The operator of a pushed sprayer needs Stop and Start at the handle. Please design the case behind the two buttons, five a year.

It mounts on the rear face of an upright 30 mm profile, which has one 8 mm slot along its middle for M6 slot nuts. A lid already exists. Inside its skirt it is 45 x 111 mm with 8.5 mm corners, and the skirt reaches 10 mm down. Its screws are 2.9 mm tapping screws at 28 x 94 mm. Between lid and case goes foam 3 mm thick and 6 mm wide, to be squeezed to 2 mm.

The buttons sit in the lid, 44 mm apart, and reach 19 mm below its underside; their wires need at least 20 mm more. One cable enters from below through an M12 gland with a 17 mm lock nut inside.

Rain, lime and hose water reach it. A palm strikes Stop with 100 N, toward the post.

Depth comes first. The buttons take 19 mm and their wires 20, so I make the case 44 mm deep with a 3 mm floor. With the lid 2 mm above the rim, 24 mm are left behind the buttons.

Outside it is 44 x 110 mm, 0.5 mm inside the lid's skirt all round. The walls are 3 mm, but the top 9 mm thickens to 6 mm, which gives the foam its full width. A post in each corner takes a tapping screw and ends in a 6 mm peg, 2 mm above the rim. The lid stops on these pegs, so the foam is always squeezed by the same third.

The gland's 12.4 mm hole is in the lower end, so water runs away from it. It sits at half depth, 22 mm, where the lock nut fits between floor and thickened rim.

Two ears, 5 mm thick with 6.6 mm holes 136 mm apart, bolt to the slot; the case stands 10 mm to one side of them. Stop still lies over the profile's face, so a palm's blow presses the case onto it. Printing in PA12 makes ears, posts and rim in one piece.

The model, in FreeCAD:

```python
"""Button box. z = 0 is the profile's rear face, y points up, and the slot runs along x = 10."""

import FreeCAD as App
import Part
from FreeCAD import Vector

BOX_WALL = 3
BOX_R = 8
RIM_H = 9
LID_T = 3
GASKET_W = 6
LID_GAP = 2
LID_POST = 13
LID_STOP = 6
BUTTON_BOX = (44, 110, 44)
BUTTON_GLAND_Z = 22
BUTTON_EAR, BUTTON_EAR_X, BUTTON_EAR_T = 68, 10, 5
CLEAR = {3: 3.4, 4: 4.5, 5: 5.5, 6: 6.6, 8: 9}
Y = Vector(0, 1, 0)
Z = Vector(0, 0, 1)


def grid(w, h, cx=0, cy=0):
    return [(cx + i * w / 2, cy + j * h / 2) for i in (-1, 1) for j in (-1, 1)]


def barrel(d, start, along, length):
    return Part.makeCylinder(d / 2, length, Vector(*start), along)


def pad(w, d, r, z0, z1):
    block = Part.makeBox(w, d, z1 - z0, Vector(-w / 2, -d / 2, z0))
    corners = [e for e in block.Edges if abs(e.tangentAt(e.FirstParameter).z) > 0.9]
    return block.makeFillet(r, corners)


def slot(x, half, width, height):
    """A slot along y, with its end centres at y = -half and half."""
    r = width / 2
    a, b = Vector(x + r, -half, 0), Vector(x + r, half, 0)
    c, d = Vector(x - r, half, 0), Vector(x - r, -half, 0)
    outline = Part.Wire([
        Part.LineSegment(a, b).toShape(),
        Part.Arc(b, Vector(x, half + r, 0), c).toShape(),
        Part.LineSegment(c, d).toShape(),
        Part.Arc(d, Vector(x, -half - r, 0), a).toShape(),
    ])
    return Part.Face(outline).extrude(Z * height)


def gland_hole(thread_d, at, inward):
    return barrel(thread_d + 0.4, at, inward, BOX_WALL)


TAPPING_PILOT = 2.3
BUTTON_BOX_HOLES = [gland_hole(12, (0, -BUTTON_BOX[1] / 2, BUTTON_GLAND_Z), Y)]


def lid_screws(size):
    return grid(size[0] - 2 * BOX_R, size[1] - 2 * BOX_R)


def box_opening(size):
    w, d = size[0] - 2 * GASKET_W, size[1] - 2 * GASKET_W
    z = size[2] - RIM_H
    opening = Part.makeBox(w, d, RIM_H, Vector(-w / 2, -d / 2, z))
    return opening.cut([barrel(LID_POST, (x, y, z), Z, RIM_H) for x, y in lid_screws(size)])


def sealed_case(part, size, holes):
    """Walls, a rim for the gasket, and at each corner a post on which the lid stops."""
    w, d, h = size
    part = part.fuse(pad(w, d, BOX_R, 0, h)).removeSplitter()
    part = part.cut(pad(w - 2 * BOX_WALL, d - 2 * BOX_WALL, BOX_R - BOX_WALL, LID_T, h - RIM_H))
    part = part.cut(box_opening(size))
    for x, y in lid_screws(size):
        part = part.fuse(barrel(LID_STOP, (x, y, h), Z, LID_GAP))
        part = part.cut(barrel(TAPPING_PILOT, (x, y, h + LID_GAP), -Z, 9))
    return part.cut(holes).removeSplitter()


box = slot(BUTTON_EAR_X, BUTTON_EAR, 22, BUTTON_EAR_T)
box = box.cut([barrel(CLEAR[6], (BUTTON_EAR_X, s * BUTTON_EAR, 0), Z, BUTTON_EAR_T) for s in (-1, 1)])
box = sealed_case(box, BUTTON_BOX, BUTTON_BOX_HOLES)

result = box
Part.show(result)
```
